- Carries a robot arm on its stand and takes in the arm's cable. 2,000 a year, indoors, IP54.
- Datum: the stand's face, z = 0. The stand has four M6 threads on a 110 mm circle at 45° and two 5 mm pins on the same circle at 0° and 180°, standing 5.7 mm proud.
- Above, the first joint's 90 mm barrel starts at z = 91.9. Its 81.92 mm spigot reaches down to z = 81.9, with ten radial M4 threads at z = 86.0, the first at 18°.
- Loads: 182 N m of tilting at the stand, in any direction, and 54 N m about the vertical axis.
- A 7 mm cable enters level at 90° through an M12 × 1.5 gland.
- Inside, the earth core, the screen and a cable clip each need an M4 screw. The lugs of the earth core and the screen sit on serrated washers. Two plugs are mated by hand from below before mounting.
- A side opening for service takes an M25 × 1.5 blanking plug.

The body is round with concentric seats, so I turn it from 6061-T6, mill the pockets and anodise it. It tapers from 128 mm at the stand to the joint's 90 mm.

If the bolt furthest from the tipping edge held alone, tilting would load it with 182 / 0.119 = 1,530 N, which an M6 carries easily. Four pockets bring the bolt seats down to z = 21 and still leave 8.5 mm to the 76 mm bore.

One pin enters a reamed hole. The other enters a radial slot 0.02 mm wider and 1 mm longer than the pin, so the pins' spacing can't bind.

The top socket is 82 mm across and 9 mm deep, with ten countersunk holes. Its outside is turned to 88.5 mm for a cover ring over the screw heads.

The underside is open, with a bay 96 mm across and 6 mm high. The three M4 threads start from its roof, where a hand reaches screws and plugs. Anodising insulates, so the serrated washers under the earth and screen lugs must cut through it to the metal, and the earth's continuity is measured once they are tight.

The model, in CadQuery:

```python
"""Foot."""

from math import cos, radians, sin
import cadquery as cq

SHOULDER_HEIGHT = 151.9
GAP = 1  # between a socket's end and the next barrel
RING_T = 0.75
DOWEL_SLOT_PLAY, DOWEL_SLOT_RUN = 0.02, 1  # of two pins, the second stands in a slot that is so much wider and longer
LEAD_IN = 0.4
SCREW_DEPTH = 3.8  # radial M3 screws, from a socket's end; M4 screws lie 1.1 deeper
PITCH = {4: 0.7, 12: 1.5, 25: 1.5}
CLEAR = {6: 6.6}
SUNK_HEAD = {4: 7.5}  # DIN 965
SUNK = 0.15  # a radial screw's head under the socket's face


class Module:
    """One size of joint."""

    def __init__(self, r, h, recess, spigot_r, seam_screw, seam_count):
        self.r = r  # barrel
        self.h = h  # height of the port's axis
        self.recess = recess  # depth of a socket, and length of the seat of its flat ring
        self.spigot_r = spigot_r
        self.seam_screw = seam_screw
        self.seam_count = seam_count
        self.seat_r = r - RING_T


LARGE = Module(r=45, h=60, recess=9, spigot_r=41, seam_screw=4, seam_count=10)
FOOT_H = SHOULDER_HEIGHT - LARGE.h - GAP
FOOT_R, FOOT_RIM_H, FOOT_CONE_H, FOOT_BOLT_R, FOOT_SEAT, FOOT_POCKET_R = 64, 17, 76, 55, 21, 8.5
FOOT_BORE_R, FOOT_PIN, FOOT_PIN_DEPTH = 38, 5, 6.3
GLAND_Z, GLAND_SEAT_R, GLAND_SEAT_D = 12, 60, 20  # cable entry at the back
HATCH_Z, HATCH_D, HATCH_THREAD, HATCH_SUNK = 51, 30, 25, 2.6  # plugged service hole in the side
EARTH_Y, EARTH_Z, EARTH_BAY_R, EARTH_THREAD = -42.5, 6, 48, 9  # screws of the earth core and of the screen, in the foot's underside


def polar(radius, angle, z=0):
    return (radius * cos(radians(angle)), radius * sin(radians(angle)), z)


def screw_depth(s):
    return SCREW_DEPTH + 1.1 * (s.seam_screw - 3)


def foot_lines():
    """Outside and bore from the top, and the bay in the underside."""
    shoulder = FOOT_H - LARGE.recess
    outside = [
        (LARGE.seat_r, FOOT_H),
        (LARGE.seat_r, shoulder),
        (LARGE.r, shoulder),
        (LARGE.r, FOOT_CONE_H),
        (FOOT_R, FOOT_RIM_H),
        (FOOT_R, 0.5),
        (FOOT_R - 0.5, 0),
    ]
    bore = [
        (LARGE.spigot_r + LEAD_IN, FOOT_H),
        (LARGE.spigot_r, FOOT_H - LEAD_IN),
        (LARGE.spigot_r, shoulder),
        (FOOT_BORE_R, shoulder),
    ]
    bay = [(FOOT_BORE_R, EARTH_Z + 1), (FOOT_BORE_R + 1, EARTH_Z), (EARTH_BAY_R, EARTH_Z), (EARTH_BAY_R, 0)]
    return outside, bore, bay


GLAND_PLACE = cq.Plane((0, GLAND_SEAT_R, GLAND_Z), (1, 0, 0), (0, 1, 0))
FOOT_SLOPE = (FOOT_R - LARGE.r) / (FOOT_CONE_H - FOOT_RIM_H)
HATCH_AXIS = cq.Vector(-1, 0, FOOT_SLOPE).normalized()
HATCH_PLACE = cq.Plane(
    cq.Vector(FOOT_SLOPE * (HATCH_Z - FOOT_RIM_H) - FOOT_R, 0, HATCH_Z) - HATCH_AXIS * HATCH_SUNK,
    (0, 1, 0),
    HATCH_AXIS,
)
EARTH_PLACES = [(0, EARTH_Y), (EARTH_Y, 0), (-EARTH_Y, 0)]


def foot_pockets():
    corner = polar(FOOT_BOLT_R, 45)[0] - FOOT_POCKET_R
    return (
        cq.Workplane("XY", origin=(0, 0, FOOT_SEAT))
        .rarray(2 * corner + 50, 2 * corner + 50, 2, 2)
        .rect(50, 50)
        .extrude(FOOT_H)
        .edges("|Z")
        .fillet(FOOT_POCKET_R)
    )


outside, bore, bay = foot_lines()
foot = (
    cq.Workplane("XZ")
    .polyline(outside[::-1] + bore + bay)
    .close()
    .revolve(360, (0, 0, 0), (0, 1, 0))
    # both ends of the cone
    .edges(cq.selectors.BoxSelector((-1, -1, FOOT_RIM_H - 1), (1, 1, FOOT_CONE_H + 1)))
    .fillet(12)
    .cut(foot_pockets())
)

# Bolts, and two pins in a row along x: the first locates in a reamed hole, and the second clocks in a slot
slot_w = FOOT_PIN + DOWEL_SLOT_PLAY
foot = (
    foot.copyWorkplane(cq.Workplane("XY"))
    .polarArray(FOOT_BOLT_R, 45, 360, 4)
    .circle(CLEAR[6] / 2)
    .cutBlind(FOOT_SEAT)
    .pushPoints([(FOOT_BOLT_R, 0)])
    .circle(FOOT_PIN / 2)
    .cutBlind(FOOT_PIN_DEPTH)
    .pushPoints([(FOOT_BOLT_R, 0)])
    .circle((FOOT_PIN - 0.2) / 2)
    .cutBlind(FOOT_PIN_DEPTH + 0.6)
    .pushPoints([(-FOOT_BOLT_R, 0)])
    .slot2D(DOWEL_SLOT_RUN + slot_w, slot_w)
    .cutBlind(FOOT_PIN_DEPTH)
)

# The ring of radial screws of the socket
for k in range(LARGE.seam_count):
    angle = (k + 0.5) * 360 / LARGE.seam_count
    head = cq.Plane(polar(LARGE.seat_r + SUNK, angle, FOOT_H - screw_depth(LARGE)), (0, 0, -1), polar(1, angle))
    foot = (
        foot.copyWorkplane(cq.Workplane(head))
        .moveTo(0, 0)
        .cskHole(LARGE.seam_screw + 0.2, SUNK_HEAD[LARGE.seam_screw] + 4 * SUNK, 90, 3.5 + 4 * SUNK)
    )

# Cable entry
foot = (
    foot.copyWorkplane(cq.Workplane(GLAND_PLACE))
    .moveTo(0, 0)
    .circle(GLAND_SEAT_D / 2)
    .cutBlind(5)
    .moveTo(0, 0)
    .hole(12, 10)
    .moveTo(0, 0)
    .hole(12 - PITCH[12], GLAND_SEAT_R - FOOT_BORE_R + 2)
)

# Service hole
foot = (
    foot.copyWorkplane(cq.Workplane(HATCH_PLACE))
    .moveTo(0, 0)
    .circle((HATCH_D + 1) / 2)
    .cutBlind(5)
    .moveTo(0, 0)
    .hole(HATCH_THREAD, 9)
    .moveTo(0, 0)
    .hole(HATCH_THREAD - PITCH[HATCH_THREAD], 22)
)

# Blind threads, drilled two pitches deeper
foot = (
    foot.copyWorkplane(cq.Workplane("XY", origin=(0, 0, EARTH_Z)))
    .pushPoints(EARTH_PLACES)
    .circle(4 / 2)
    .cutBlind(EARTH_THREAD)
    .pushPoints(EARTH_PLACES)
    .circle((4 - PITCH[4]) / 2)
    .cutBlind(EARTH_THREAD + 2 * PITCH[4])
)

result = foot
```
